A motor-driven platform slides along two rails. At each end of each rail it needs something solid to run against.
- Fixed to: the flat end of the rail's wall, with M5 threads in line with the rail's middle, 20 and 55 mm above the tray.
- To be met: the platform's edge, which passes between 103 and 109 mm above the tray.
- Force: 125 N outward, and one piece may have to take all of it.
- Room: the tray reaches 10 mm beyond the wall's end, and this part must not stand out past it.
- Outdoors, wet.
- Number: 40 a year.

It is a length of 20 × 10 mm flat bar in 6061-T6, sawn to 108 mm, with two 5.5 mm holes. The 10 mm fills the room up to the tray's edge.

Standing on the tray, it reaches 5 mm up the platform's 6 mm edge, enough for a square hit, and stays just below the platform's top.

The push tries to bend it outward over the upper screw. From there to the middle of the contact is 50.5 mm, so the moment is 125 × 50.5 = 6.3 N·m. At the hole, 14.5 mm of width remain: 6,300 / (14.5 × 10² / 6) = 26 MPa. One stop can therefore take the full thrust alone. The piece is the same either way round, so all four places use it.

The part in CadQuery (millimetres):

```python
"""Rail stop."""

import cadquery as cq

STOP = (10, 20, 108)
STOP_SCREW_Z = (20, 55)
CLEAR = {3: 3.4, 4: 4.5, 5: 5.5, 6: 6.6}

result = (
    cq.Workplane("XY")
    .box(*STOP, centered=(False, True, False))
    .cut(
        cq.Workplane("YZ")
        .pushPoints([(0, z) for z in STOP_SCREW_Z])
        .circle(CLEAR[5] / 2)
        .extrude(STOP[0])
    )
)
```
